- Hangs a welding torch beside a robot's tool axis. The torch must return to the same place after removal, and no welding current may pass.
- Datum: the tool axis, at the flat underside of the ring above.
- That ring is 66 mm across. On the line from the axis toward the torch, it has two M6 threads, 14 mm deep, 10 mm either side of the axis, and a 6 mm dowel 22 mm out.
- The torch's clamp has its back face 72 mm out, with a 6 mm insulating plate behind it. Its centre is 106 mm down. It has two M6 threads 24 mm apart across, and two 5 mm insulating dowels 20 mm apart in height.
- The M6 screws pass this part in insulating bushes with 7.9 mm shanks.
- Load: a 100 N knock at the nozzle, 389 mm down.
- It counts against a 4 kg payload. 150 a year.

An angle does the job: a top plate under the ring and a leg down to the clamp. Milled from 6061 plate lying on its side, the whole profile is cut in one setting, and the 40 mm thickness becomes the width.

The top is 20 mm thick, so the M6 heads sink 6.5 mm into its underside. The leg is 14 mm thick, from 52 to 66 mm out, where the insulating plate begins. The inner corner has an 8 mm radius.

The weakest place is the leg at its two 8 mm bush holes, 106 mm down. The knock gives 100 × 283 = 28 N·m there. On the remaining 24 x 14 mm that is 28,300 / 784 = 36 MPa.

Screws only clamp; dowels must set the position. The holes are reamed to 6.01 mm for the ring's dowel and 5.02 mm for the clamp's two. The clamp's two do their work, but the ring's dowel alone would let the bracket turn about it. The 6.6 mm screw holes leave 0.3 mm of play to each side, and the farther screw is 32 mm from the dowel. So the bracket could go back 0.5° askew either way, with the clamp's back face 0.5 mm to one side, and would miss the need to return to the same place.

The top therefore has a slot for a second 6 mm dowel, 13 mm from the axis, square to the line of the screws and on the left as one looks from the axis toward the torch. The slot is 6.02 mm wide, 7 mm long and 10 mm deep. It runs parallel to the line of the screws, so it stops the turn without asking ring and bracket to agree on the dowels' spacing to a hundredth. The play left is 0.005 + 0.01 mm over 22 mm, or 0.04° either way, and the clamp's back face comes back within 0.04 mm to either side.

The ring's designer is asked for that dowel: 6 x 16 mm, pressed 8 mm deep into a 5.97 mm hole, with 8 mm standing out. Until the ring has it, the bracket can still go back 0.5° askew and misses the need to return to the same place.

The bracket weighs about 0.34 kg and is anodised, with the reamed holes and the slot plugged, as the film would take up the 0.01 mm of play.

CAD program (build123d, mm):

```python
"""Torch bracket."""

import math
from build123d import *

PIN_FREE = 0.02
CLEARANCE = {2.5: 2.9, 3: 3.4, 4: 4.5, 5: 5.5, 6: 6.6, 8: 9}
HEAD = {2.5: 4.5, 3: 5.5, 4: 7, 5: 8.5, 6: 10, 8: 13}  # ISO 4762
FLANGE_H = 40
FLANGE_DOWEL = 6
GRIP_TOP_H = 8
GRIP_L = 122
GRIP_RING_H = 20
GRIP_Z = -FLANGE_H - GRIP_TOP_H - GRIP_L
BRACKET_Z = GRIP_Z - GRIP_RING_H
BRACKET_W, BRACKET_BACK, BRACKET_T, BRACKET_LEG, BRACKET_DROP, BRACKET_R, BRACKET_SCREW_X, BRACKET_SINK = 40, -22, 20, (52, 66), 125, 8, 10, 6.5
CLAMP_H = 38
CLAMP_FIX_Y = 12
CLAMP_Z = BRACKET_Z - BRACKET_DROP + CLAMP_H / 2
BUSH_HOLE = 8
BRACKET_DOWEL_X = 22
TURN_DOWEL_Y, TURN_SLOT = 13, (7, 10)  # the ring's second dowel stops the turn about the first; its slot: length, depth
DOWEL_FREE = FLANGE_DOWEL + 0.01
CLAMP_DOWEL = (5, 20)
CLAMP_DOWEL_PITCH = 20
DOWN = (Align.CENTER, Align.CENTER, Align.MAX)


def corners(points):
    """An outline, (x, z, chamfer, radius of the arc that arrives), with its chamfers worked in: (x, z, radius)."""
    points = [(*p, 0, 0)[:4] for p in points]
    out = []
    for before, (r, z, c, arc), after in zip(points[-1:] + points, points, points[1:] + points[:1]):
        if c:
            out += [(r + c * (q[0] - r) / math.dist(q[:2], (r, z)), z + c * (q[1] - z) / math.dist(q[:2], (r, z)), 0) for q in (before, after)]
        else:
            out.append((r, z, arc))
    return out


def section(points, plane=Plane.XZ):
    way = corners(points)
    with BuildSketch(plane) as sketch:
        with BuildLine():
            for a, b in zip(way[-1:] + way, way):
                RadiusArc(a[:2], b[:2], b[2]) if b[2] else Line(a[:2], b[:2])
        make_face()
    return sketch.sketch


def bore(d, depth):
    Cylinder(d / 2, depth, align=DOWN, mode=Mode.SUBTRACT)


BRACKET_SCREWS = [Pos(side * BRACKET_SCREW_X, 0, BRACKET_Z) * Rot(180, 0, 0) for side in (-1, 1)]


def bracket_outline():
    """The torch bracket from the side; z = 0 under the grip ring."""
    (back, front), r = BRACKET_LEG, BRACKET_R
    return [(BRACKET_BACK, 0), (BRACKET_BACK, -BRACKET_T), (back - r, -BRACKET_T), (back, -BRACKET_T - r, 0, r), (back, r - BRACKET_DROP), (back + r, -BRACKET_DROP, 0, -r), (front, -BRACKET_DROP), (front, 0)]


CLAMP_FIXINGS = [Pos(0, side * CLAMP_FIX_Y, CLAMP_Z - BRACKET_Z) * Rot(0, -90, 0) for side in (-1, 1)]
CLAMP_DOWELS = [Pos(0, 0, CLAMP_Z - BRACKET_Z + side * CLAMP_DOWEL_PITCH / 2) * Rot(0, -90, 0) for side in (-1, 1)]

with BuildPart() as bracket:
    extrude(section(bracket_outline()), BRACKET_W / 2, both=True)
    with Locations([Pos(0, 0, -BRACKET_Z - BRACKET_T) * p for p in BRACKET_SCREWS]):
        bore(CLEARANCE[6], BRACKET_T)
        bore(HEAD[6] + 1, BRACKET_SINK)
    with Locations([Pos(BRACKET_LEG[0], 0, 0) * p for p in CLAMP_FIXINGS]):
        bore(BUSH_HOLE, 20)
    with Locations([Pos(BRACKET_LEG[0], 0, 0) * p for p in CLAMP_DOWELS]):
        bore(CLAMP_DOWEL[0] + PIN_FREE, 20)
    with Locations((BRACKET_DOWEL_X, 0, 0)):
        bore(DOWEL_FREE, BRACKET_T)
    with BuildSketch():  # long toward the torch, so that the two dowels' spacing is free
        with Locations((0, TURN_DOWEL_Y)):
            SlotOverall(TURN_SLOT[0], FLANGE_DOWEL + PIN_FREE)
    extrude(amount=-TURN_SLOT[1], mode=Mode.SUBTRACT)

result = bracket.part
```
